The bend joint of a robot's wrist turns the tool head through this piece. Datum: the bend axis and the end face of the reducer's output; depth runs from that face toward the wrist's middle.

- Output: 64 mm diameter, up to 3 mm available as a pilot; sixteen M3 threads on 54 mm, the first straight to the rear; 4 mm dowel 20 mm behind the axis.
- Tool head: flat face 68 mm ahead of the axis. Two M5 screws come through it, at 7 mm depth and 12 mm to each side of the middle, and reach 9 mm beyond the face. A 4 mm dowel lies between them.
- A 4 mm gauge pin, parallel to the axis and 55 mm ahead of it, must pass through.
- Room: depth −6 to 24 mm. Tool hoses pass beyond that.
- Torque 25 N m rated, 56 N m peak, reversing.
- Make 400 a year; the head's alignment depends on both faces.

The two mating faces stand at right angles and must be true to each other. The piece is therefore milled from 6061-T6 plate, where a casting this small would still need almost every face cut.

A plate 18 mm thick fits between reducer and hoses. A 3 mm recess of 64 mm centres it on the output and leaves 15 mm under the screw heads, so M3 × 20 screws enter the reducer by 5 mm. At peak torque each carries 56 / 0.027 / 16 = 130 N. The round end has a 36 mm radius, 4 mm more than the pilot.

The sides narrow to 40 mm at the foot, where a 2 mm pad makes the piece 20 mm thick. Peak torque tries to tip the foot about its edge. The far M5 screw, 32 mm away, could hold that alone with 56 / 0.032 = 1.75 kN. The threads are 12 mm deep. One dowel fixes the angle on the output. The other places the tool head, which swivels on it into line before the foot is screwed down. A reamed 4 mm hole takes the gauge pin.

The part in FreeCAD (millimetres):

```python
"""Wrist ear. The origin is the wrist's centre, and x is the bend axis. The output's end face lies at x = -54, depth runs along +x, and the tool head is toward -y."""

import math
import FreeCAD as App
import Part
from FreeCAD import Vector

LEAD = 0.5  # lead-in chamfer of seats
PITCH = {3: 0.5, 4: 0.7, 5: 0.8, 6: 1, 8: 1.25, 10: 1.5, 12: 1.75, 16: 2}
CLEAR = {3: 3.4, 4: 4.5, 5: 5.5, 6: 6.6, 8: 9, 10: 11, 12: 13.5, 16: 18}
X, Y = Vector(1, 0, 0), Vector(0, 1, 0)

# size 20, of the type with 16 screws in its output
WAVE_J5 = {"out_d": 64, "out": 20, "out_circle": 54, "out_screws": 16, "out_screw": 3,
           "pin": (40, 0)}  # circle and angle of the dowel that clocks the link
WRIST_PIN = (4, 12)
SMALL_ZERO_PIN = 4
J5_ZERO_R = 55
J5_SEAT = -74
HEAD_BACK = 68
EAR_R, EAR_T, EAR_FOOT, EAR_PILOT = 36, 18, 46, 3
EAR_PAD, EAR_PAD_H = 9, 2  # outside the ear's foot
J5_FACE = J5_SEAT + WAVE_J5["out"]


def polar(r, angle):
    return r * math.cos(math.radians(angle)), r * math.sin(math.radians(angle))


def ring(x, circle, angles):
    """Points on a bolt circle about X, at given angles."""
    return [Vector(x, *polar(circle / 2, a)) for a in angles]


def drill(points, way, d, depth):
    """Cylinders that start at points and run along way."""
    return [Part.makeCylinder(d / 2, depth, p, way) for p in points]


def tapped(points, way, m, depth):
    """Blind threads, which stand at their major diameter, and their tap drills."""
    core = round(m - PITCH[m] + 0.01, 1)
    return drill(points, way, m, depth) + drill(points, way, core, depth + 3 * PITCH[m])


EAR_X = J5_FACE - EAR_PILOT
FOOT_X = EAR_X + EAR_T / 2 + 1


def ear_outline(x, radius=20):
    """A round head on a tapered foot, with the corners between them rounded by radius."""
    foot = Vector(x, -HEAD_BACK, EAR_FOOT / 2 - 3)
    along = (Vector(x, 0, EAR_FOOT / 2 + 8) - foot).normalize()
    out = Vector(0, -along.z, along.y)

    # the rounding's centre lies radius outside both the flank and the head
    middle = Vector(x, 0, 0)
    flank = (foot - middle).dot(out)
    back = math.sqrt((EAR_R + radius) ** 2 - (flank + radius) ** 2)
    centre = middle + out * (flank + radius) - along * back
    start = centre - out * radius
    end = middle + (centre - middle) * (EAR_R / (EAR_R + radius))
    halfway = centre + ((start - centre) + (end - centre)).normalize() * radius

    foot2, start2, halfway2, end2 = [Vector(p.x, p.y, -p.z) for p in (foot, start, halfway, end)]
    edges = [
        Part.LineSegment(foot2, foot),
        Part.LineSegment(foot, start),
        Part.Arc(start, halfway, end),
        Part.Arc(end, Vector(x, EAR_R, 0), end2),
        Part.Arc(end2, halfway2, start2),
        Part.LineSegment(start2, foot2),
    ]
    return Part.Face(Part.Wire([e.toShape() for e in edges]))


ear = ear_outline(EAR_X - EAR_PAD_H).extrude(X * (EAR_T + EAR_PAD_H))
ear = ear.cut(Part.makeBox(EAR_PAD_H + 1, EAR_R + 1 + HEAD_BACK - EAR_PAD, 2 * (EAR_R + 1),
                           Vector(EAR_X - EAR_PAD_H - 1, EAR_PAD - HEAD_BACK, -EAR_R - 1)))

r = WAVE_J5["out_d"] / 2
seat = Part.makePolygon([
    Vector(J5_FACE, 0, 0),
    Vector(J5_FACE, r, 0),
    Vector(EAR_X + LEAD, r, 0),
    Vector(EAR_X, r + LEAD, 0),
    Vector(EAR_X, 0, 0),
    Vector(J5_FACE, 0, 0),
])
ear = ear.cut(Part.Face(seat).revolve(Vector(0, 0, 0), X, 360))

screws = WAVE_J5["out_screws"]
pin_circle, pin_angle = WAVE_J5["pin"]
EAR_HOLES = {
    "output": drill(ring(EAR_X + EAR_T, WAVE_J5["out_circle"], [360 * k / screws for k in range(screws)]),
                    -X, CLEAR[WAVE_J5["out_screw"]], EAR_T - EAR_PILOT),
    "foot": tapped([Vector(FOOT_X, -HEAD_BACK, z) for z in (-12, 12)], Y, 5, 12),
    "dowel": drill([Vector(FOOT_X, -HEAD_BACK, 0)], Y, 4, 7),
    "J5 dowel": drill(ring(J5_FACE, pin_circle, [pin_angle]), X, WRIST_PIN[0], WRIST_PIN[1] / 2 + 1),
    "zero": drill([Vector(EAR_X, -J5_ZERO_R, 0)], X, SMALL_ZERO_PIN, EAR_T),
}
for tools in EAR_HOLES.values():
    for tool in tools:
        ear = ear.cut(tool)

result = ear
Part.show(result)
```
